Two magnetic switches on a small pneumatic gripper have thin leads that must be tied down at the unit's rear, so that a light tug doesn't reach the switches. Design the piece that the leads are tied to.

- It mounts on the flat rear face, at an M4 thread whose centre is 3.7 mm above the body's lower edge.
- A set screw that seals an air passage lies 8.3 mm down that thread and must not be touched.
- A plugged inlet lies 12 mm to one side of the thread; keep it accessible.
- The piece may reach 15 mm below the thread's centre.
- A common narrow cable tie must go round it and not slip off.
- Users take it off when a machine plate covers the rear face.
- Indoor use; 400 a year.

A flat tongue, 13 mm wide and 3.5 thick, hangs from one countersunk M4 x 12 screw, so it comes off with one key. It reaches 12.2 mm below the screw, which puts the tie's place below the body's edge, where the tie can pass behind.

That place is a waist. The width steps in to 11 mm at 8.5 below the screw and tapers out to 13 again at the end, so the tie can't slide off either way.

Round the screw a 1 mm boss brings the thickness to 4.5, which leaves 2.25 mm under the 9 mm countersink. The screw then goes 7.5 mm into the body and stops 0.8 short of the sealing screw. The tab's edge is 6.5 mm from the screw's centre, clear of the inlet beside it.

I mill it from natural acetal sheet in one set-up. The loads are small, and the plastic is kind to the leads.

The part in build123d (millimetres):

```python
"""Cable tab. A tie round its waist holds the switches' leads; it comes off where the machine's plate would cover it."""

from math import radians, tan
from build123d import *

AXIS_Z = 27
DRILL_POINT = 140
LOWER_Z = -14.8
TAB_W, TAB_T, TAB_L, TAB_HOLE, TAB_SINK = 13, 3.5, AXIS_Z + LOWER_Z, 4.5, 9
TAB_SHOULDER, TAB_WAIST, TAB_BOSS_D, TAB_BOSS_H = 8, 11, 12.5, 1
TAB_TOP = TAB_T + TAB_BOSS_H
Z = Vector(0, 0, 1)


def turned(profile, at=(0, 0, 0), way=Z, mode=Mode.ADD):
    """Revolves a profile of (diameter, distance) about the line from at along way."""
    frame = Plane(at, z_dir=way)
    with BuildSketch(Plane(at, x_dir=frame.x_dir, z_dir=-frame.y_dir)) as section:
        Polygon(*[(d / 2, s) for d, s in profile], align=None)
    revolve(section.sketch, Axis(at, way), mode=mode)


def point_length(d):
    return d / 2 / tan(radians(DRILL_POINT / 2))


def drilled(at, way, d, depth):
    turned([(0, 0), (d, 0), (d, depth), (0, depth + point_length(d))], at, way, Mode.SUBTRACT)


def countersunk(at, way, d):
    turned([(0, 0), (d, 0), (0, d / 2)], at, way, Mode.SUBTRACT)


TAB_FLANK = [(TAB_W / 2, 0), (TAB_W / 2, -TAB_SHOULDER), (TAB_WAIST / 2, -TAB_SHOULDER - 0.5), (TAB_W / 2, -TAB_L)]

with BuildPart() as tab:
    with BuildSketch():
        Polygon(*[(-x, y) for x, y in TAB_FLANK], *reversed(TAB_FLANK), align=None)
        Circle(TAB_W / 2)
    extrude(amount=TAB_T)
    turned([(0, TAB_T), (TAB_BOSS_D, TAB_T), (TAB_BOSS_D - 2 * TAB_BOSS_H, TAB_TOP), (0, TAB_TOP)])
    drilled((0, 0, TAB_TOP), -Z, TAB_HOLE, TAB_TOP)
    countersunk((0, 0, TAB_TOP), -Z, TAB_SINK)

result = tab.part
```
